An 85 kg battery pack slides into a van like a drawer. This is the end wall that faces the mechanic; it closes the case and holds the pack in place.

- Datum: underside of the case's floor, on its middle.
- The case is a 3 mm aluminium channel, 600 wide outside. Flanges at its top reach ±324, with their upper face at 244. The joint must be watertight.
- A lid on a gasket is held along this wall by five M4 screws from above, 115 apart.
- Two steel stops, 15 wide, at ±165, with M8 threads 12 below the datum; their tops are 2 below it. The wall is drawn against them with 20 N m a screw.
- Handle: M5 sealing screws from inside, with O-rings under their heads, at ±80, 150 up, pulled with 130 N.
- M12 breather at -200, 215 up.
- 300 a year.

The lid's screws set the thickness. They go down into the wall's top edge, and in 8 mm plate an M4 thread keeps 2 mm of metal on each side. In 5 mm it would keep 0.5.

The plate covers the whole end of the case, flanges included, and stands 3 mm beyond its sides. At the sides a weld could thus run outside. Under the floor, though, the plate ends flush, and the pack's skids at ±240 and the stops, 2 mm below, leave no room for a bead. So the sealing seam runs inside the case, down both sides and across the floor, and on over the flanges' tops, where it is dressed flush for the gasket. It is laser cut from 6061-T6, then drilled and tapped.

Two ears, 44 mm wide, reach 22 mm below the floor to meet the stops, so the clamping screws stay outside the sealed space. At 20 N m an M8 screw pulls with about 12.5 kN. Under an 18 mm washer that is 72 MPa, which the plate bears. The ears' holes are 10.2 mm, so the screws find their threads although the pack never stops at quite the same place.

The model, in FreeCAD:

```python
"""Pack front. The origin is the datum, on the face that meets the case; y points up and z out to the mechanic."""

import math

import FreeCAD as App
import Part
from FreeCAD import Vector

CLEAR = {3: 3.4, 4: 4.5, 5: 5.5, 6: 6.6, 8: 9, 10: 10.2, 12: 13}
FOAM_FITTED = 2
PACK = (600, 700, 248)
PACK_T = 3
PACK_END_T = 8
PACK_LID_T = 2
PACK_FLANGE = 24
LID_PITCH = 115
PACK_HANDLE = (160, 50, 18)
PACK_VENT_AT = (-200, 215)
PACK_SCREW_AT = (165, -12)
PACK_EAR = (44, 22)
Y = Vector(0, 1, 0)
FAR = 2000


def blind_thread(part, size, mouth, way):
    """A tapped hole with its core drilled three pitches deeper."""
    thread = Part.makeCylinder(size / 2, THREAD_DEPTH[size], mouth, way)
    core = Part.makeCylinder(CORE[size] / 2, THREAD_DEPTH[size] + 3 * PITCH[size], mouth, way)
    return part.cut(thread).cut(core)


def outline(points):
    """A closed polygon; a third number on a point is its own corner radius."""
    corners = [Vector(x, y, 0) for x, y, r in points]
    edges = []
    first = last = None
    for i, (x, y, r) in enumerate(points):
        corner = corners[i]
        start = end = corner
        if r:
            back = (corners[i - 1] - corner).normalize()
            ahead = (corners[(i + 1) % len(corners)] - corner).normalize()
            half_angle = back.getAngle(ahead) / 2
            setback = r / math.tan(half_angle)
            start, end = corner + back * setback, corner + ahead * setback
            middle = corner + (back + ahead).normalize() * (r / math.sin(half_angle) - r)
        if last is None:
            first = start
        else:
            edges.append(Part.LineSegment(last, start).toShape())
        if r:
            edges.append(Part.Arc(start, middle, end).toShape())
        last = end
    edges.append(Part.LineSegment(last, first).toShape())
    return Part.Face(Part.Wire(edges))


PITCH = {3: 0.5, 4: 0.7, 5: 0.8, 6: 1, 8: 1.25, 10: 1.5, 12: 1.75}
CORE = {3: 2.5, 4: 3.3, 5: 4.2, 6: 5, 8: 6.8, 10: 8.5, 12: 10.2}
THREAD_DEPTH = {4: 11, 6: 14, 8: 18, 12: 22}


def plate(sketch, t, *holes):
    """A flat piece on z = 0; each group of holes is a diameter and its places."""
    flat = sketch.extrude(Vector(0, 0, t))
    for diameter, places in holes:
        for x, y in places:
            flat = flat.cut(Part.makeCylinder(diameter / 2, FAR, Vector(x, y, -FAR / 2)))
    return flat


PACK_WALL_H = PACK[2] - PACK_LID_T - FOAM_FITTED
LID_SCREW_X = [k * LID_PITCH for k in range(-2, 3)]
PACK_HANDLE_HOLES = [(k * PACK_HANDLE[0] / 2, 150) for k in (-1, 1)]
PACK_SCREWS = [(k * PACK_SCREW_AT[0], PACK_SCREW_AT[1]) for k in (-1, 1)]
holes = [(CLEAR[5], PACK_HANDLE_HOLES), (12, [PACK_VENT_AT]), (CLEAR[10], PACK_SCREWS)]
ears = PACK_SCREWS

half, rim, (width, drop) = PACK[0] / 2 + PACK_T, PACK[0] / 2 + PACK_FLANGE, PACK_EAR
right = [(half, 0, 6), (half, PACK_WALL_H - 12, 4), (rim, PACK_WALL_H - 12, 2), (rim, PACK_WALL_H, 0)]
under = [point for x, _ in ears for point in ((x - width / 2, 0, 2), (x - width / 2, -drop, 6), (x + width / 2, -drop, 6), (x + width / 2, 0, 2))]
sketch = outline([*under, *right, *[(-x, z, r) for x, z, r in right[::-1]]])
wall = plate(sketch, PACK_END_T, *holes)
for x in LID_SCREW_X:
    wall = blind_thread(wall, 4, Vector(x, PACK_WALL_H, PACK_END_T / 2), -Y)

result = wall
Part.show(result)
```
